Wheel play in a pen plotter's carriage is taken up by turning this bush, which shifts an M5 wheel axle by up to 0.5 mm either way, towards the beam or away from it. The bush sits in a 7.5 mm hole in a 3 mm steel plate; the axle's 9 mm head clamps from below, and the wheel bearing's inner ring, 8.5 mm across, must rest 6.5 mm above the plate without anything touching the ring outside it. The beam's side stands 9.95 mm from the axle, a spanner comes in from the open side, the axle can push sideways with 110 N at the plate, and 4,000 are needed a year for indoor use.

A spanner needs flats, so I start from 9 mm hexagon bar in free-cutting steel. It is sawn, turned at both ends, drilled off centre in a jig and nickel plated. Its corners reach 5.2 mm from the middle, well clear of the beam even at full throw.

The 5.1 mm bore lies 0.5 mm off the pilot's axis, which gives the asked shift when the bush is turned. The 7.44 mm pilot turns freely in the 7.5 mm hole. It is 2.5 mm long, shorter than the plate is thick, so the axle's head clamps the plate and locks the setting.

At the top a round nose, 7.44 mm across and 0.5 mm high, meets the bearing. Its far side lies 3.72 + 0.5 = 4.22 mm from the axle, just inside the inner ring's 4.25 mm. The price is a thin side: 0.67 mm of wall at the pilot, backed by the plate's hole.

CAD program (build123d, mm):

```python
"""Eccentric."""

from build123d import *

UP = (Align.CENTER, Align.CENTER, Align.MIN)
LEAD = 0.3  # chamfer round the pilot's lower end
SPACER_L = 6.5
SPACER_BORE = 5.1
ECC_AF = 9
ECC_PILOT = 7.44
ECC_PILOT_L = 2.5
ECC_NOSE = 0.5
ECC_THROW = 0.5


def rim(part, *ends):
    """The outermost circles at the lower (0) or upper (-1) end of a round piece."""
    return [part.edges().filter_by(GeomType.CIRCLE).group_by(Axis.Z)[end].sort_by(SortBy.RADIUS)[-1] for end in ends]


with BuildPart() as eccentric:
    with BuildSketch():
        RegularPolygon(ECC_AF / 2, 6, major_radius=False)
    extrude(amount=SPACER_L - ECC_NOSE)
    with Locations((0, 0, -ECC_PILOT_L)):
        Cylinder(ECC_PILOT / 2, ECC_PILOT_L + SPACER_L, align=UP)
    chamfer(rim(eccentric, 0), LEAD)
    with Locations((-ECC_THROW, 0)):
        Hole(SPACER_BORE / 2)

result = eccentric.part
```
